We need the fixed upper cover for a robot's back, 30 a year. It closes the torso between two side walls, 250 mm apart outside and 8 mm thick, whose rear top corner is rounded to 42 mm.

Datum: the middle of the battery door's upper edge, on the back's outer face; x to the robot's left. The top is at 243 mm, where the front panel ends 60 mm forward of the back.

Fixings, all M4: walls at x ±121, heights 25 and 155; top beam at x ±70, 52 forward.

It carries a 60 mm fan at (-55, 72) with holes 50 apart, a 22 mm stop button at (0, 148), and three 16 mm fittings at (-45, 144), (45, 144) and (85, 144). Two lifting eyes with 25 mm bases pass through at (±60, 185); their load must not reach the cover.

This is a large, thin skin with a single bend, so 3 mm ABS sheet is cut flat, heated and draped over a form. At 30 a year the form can be simple.

The outside radius is 45 mm, which puts the inside on the walls' 42 mm corners. The cover stops 0.5 mm short of the door and of the front panel, so that neither has to be forced in. No hole lies in the bend: the eyes' holes end just where it begins, so all holes can be cut in the flat sheet and stay round.

Those two holes are 26 mm for 25 mm bases. The eyes seat on the frame behind, and a jerk on the slings passes the plastic by. The fittings get 0.3 to 0.4 mm of play.

Over the fan are five slots, 5 mm wide and 10 mm apart, 33 to 55 mm long to follow its round opening. Bars 5 mm wide stand between them.

The part in CadQuery (millimetres):

```python
"""Rear cover. The brief's datum lies at (0, 90, 235) here; x points to the robot's left, y to the back, z up.
Heights in the constants are counted from the ground, 925 mm below the origin."""

import cadquery as cq

HIP_Z = 850
CLEARANCE = {2.5: 2.9, 3: 3.4, 4: 4.5, 5: 5.5, 6: 6.6}
PELVIS_TOP = 75
TORSO_HALF = 125
WALL = 8
SKIN = 3
FLOOR_Z = HIP_Z + PELVIS_TOP
TOP_Z = 1403
BACK_Y = 90
SEAM_Y = 30
BEND = 45
DOOR_Z = 1160  # the back is a door for the battery up to here, and a fixed cover above
EYES = [(-60, 1345), (60, 1345)]
COVER_SCREWS, EYE_BASE = [(-70, 38), (70, 38)], 25
BACK_SCREWS = (1185, 1315)
VENT = 5
PANEL_PART, SWITCH_AT, CHARGE_AT, RESET_AT = 16, (45, 1304), (85, 1304), (-45, 1304)  # on the back
STOP_BUTTON_Z = 1308
FAN_AT = (-55, 1232)
FAN_HOLES = 50

DECK = cq.Workplane("XY", origin=(0, 0, TOP_Z - FLOOR_Z))
SIDE = cq.Workplane("YZ", origin=(-TORSO_HALF, 0, -FLOOR_Z))
BACK = cq.Workplane("XZ", origin=(0, BACK_Y, -FLOOR_Z))


def back_screws():
    return [(way * (TORSO_HALF - WALL / 2), z) for way in (-1, 1) for z in BACK_SCREWS]


def fan_screws():
    return [(FAN_AT[0] + x * FAN_HOLES / 2, FAN_AT[1] + z * FAN_HOLES / 2) for x in (-1, 1) for z in (-1, 1)]


def cover_holes():
    return (
        (CLEARANCE[4], back_screws() + fan_screws()),
        (22.4, [(0, STOP_BUTTON_Z)]),
        (PANEL_PART + 0.3, [SWITCH_AT, CHARGE_AT, RESET_AT]),
        (EYE_BASE + 1, EYES),
    )


cover = (
    SIDE.moveTo(SEAM_Y + 0.5, TOP_Z)
    .lineTo(BACK_Y - BEND, TOP_Z)
    .tangentArcPoint((BACK_Y, TOP_Z - BEND), relative=False)
    .lineTo(BACK_Y, DOOR_Z + 0.5)
    .lineTo(BACK_Y - SKIN, DOOR_Z + 0.5)
    .lineTo(BACK_Y - SKIN, TOP_Z - BEND)
    .tangentArcPoint((BACK_Y - BEND, TOP_Z - SKIN), relative=False)
    .lineTo(SEAM_Y + 0.5, TOP_Z - SKIN)
    .close()
    .extrude(2 * TORSO_HALF)
)

# Slots over the fan
for z, half in ((-20, 14), (-10, 23), (0, 25), (10, 23), (20, 14)):
    cover = cover.cut(BACK.center(FAN_AT[0], FAN_AT[1] + z).slot2D(2 * half + VENT, VENT).extrude(SKIN))

for diameter, spots in cover_holes():
    cover = cover.cut(BACK.pushPoints(spots).circle(diameter / 2).extrude(SKIN))

cover = cover.cut(DECK.pushPoints(COVER_SCREWS).circle(CLEARANCE[4] / 2).extrude(-SKIN))

result = cover
```
